This is the conductive face that a docking station's sprung finger presses on. Each robot has two, one per pole, so 300 a year.

It sits on a plastic block 52 mm wide and 18 high; datum is the middle of the block's front. The robot's round skin lies 5 mm behind that, with a window 55.2 mm wide and 19 high that the part must pass without touching. The block's two upright front edges are chamfered 1 mm, and it has an M3 insert in each flank, 19 mm behind its front, at mid height. The charging lead ends in an M3 ring lug that goes under one of those screws.

The finger needs a face about 50 x 15 mm, at least 5.5 mm proud of the skin. It docks several times a day and rubs a little each time. Current is 6 A at 29.4 V. Air is indoor, with cleaning fumes.

The face has to conduct, wear slowly and bring the current back to a lug behind the skin. One strip of 1 mm brass, bent to a U over the block, does all three without a soldered joint. It is laser-cut and bent, since 300 a year don't pay for a press tool, then tumbled and nickel plated against tarnish and rubbing.

The strip is 17 mm high and 54 wide outside, which leaves 0.6 mm to the window at each end and 1 mm above and below. Inside bend radii of 1 mm leave a flat of 50 mm for the finger. The face stands 6 mm proud of the skin.

Both legs have a 3.4 mm hole 20 mm behind the face. Two screws hold the strip square, and either can take the lug, so one part serves both poles. At 6 A the 17 mm² section carries 0.35 A/mm², so heating is negligible.

The part in build123d (millimetres):

```python
"""Charging contact. The origin is on the robot's upright axis, at the strip's mid height; the block's front is at y = -215, and -y points out of the robot."""

from build123d import *

BASE_R = 210
CONTACT_W = 54
CONTACT_H = 17
CONTACT_PROUD = 6
CLEAR = {3: 3.4, 4: 4.5, 5: 5.5, 6: 6.6, 8: 9}  # ISO 273 clearance holes
SHEET_T, SHEET_R = 2, 2  # defaults of bent(); this strip gives its own thickness and radius
CONTACT_T, CONTACT_LEG, CONTACT_SCREW_Y = 1, 26, 196


def bent(points, t=SHEET_T, r=SHEET_R):
    """The section of a bent sheet whose middle runs through the points; r is the inside radius."""
    points = [Vector(p) for p in points]
    normals = [(b - a).normalized().cross(Vector(0, 0, 1)) for a, b in zip(points, points[1:])]
    mitres = [m * (t / 2) for m in (normals[0], *((a + b) / (1 + a.dot(b)) for a, b in zip(normals, normals[1:])), normals[-1])]
    with BuildSketch() as section:
        Polygon(*(p + m for p, m in zip(points, mitres)), *[p - m for p, m in zip(points, mitres)][::-1], align=None)
        for p, m, a, b in zip(points[1:], mitres[1:], normals, normals[1:]):
            outward = m if a.cross(b).Z > 0 else -m
            fillet(section.vertices().sort_by_distance(p + outward)[0], r + t)
            fillet(section.vertices().sort_by_distance(p - outward)[0], r)
    return section.face()


PAD_HALF, PAD_FRONT = CONTACT_W / 2 - CONTACT_T, BASE_R + CONTACT_PROUD - CONTACT_T

x, y = PAD_HALF + CONTACT_T / 2, -PAD_FRONT - CONTACT_T / 2
with BuildPart() as contact:
    extrude(bent([(-x, y + CONTACT_LEG), (-x, y), (x, y), (x, y + CONTACT_LEG)], CONTACT_T, CONTACT_T), CONTACT_H / 2, both=True)
    with Locations(Location((0, -CONTACT_SCREW_Y, 0), (0, 90, 0))):
        Hole(CLEAR[3] / 2)

result = contact.part
```
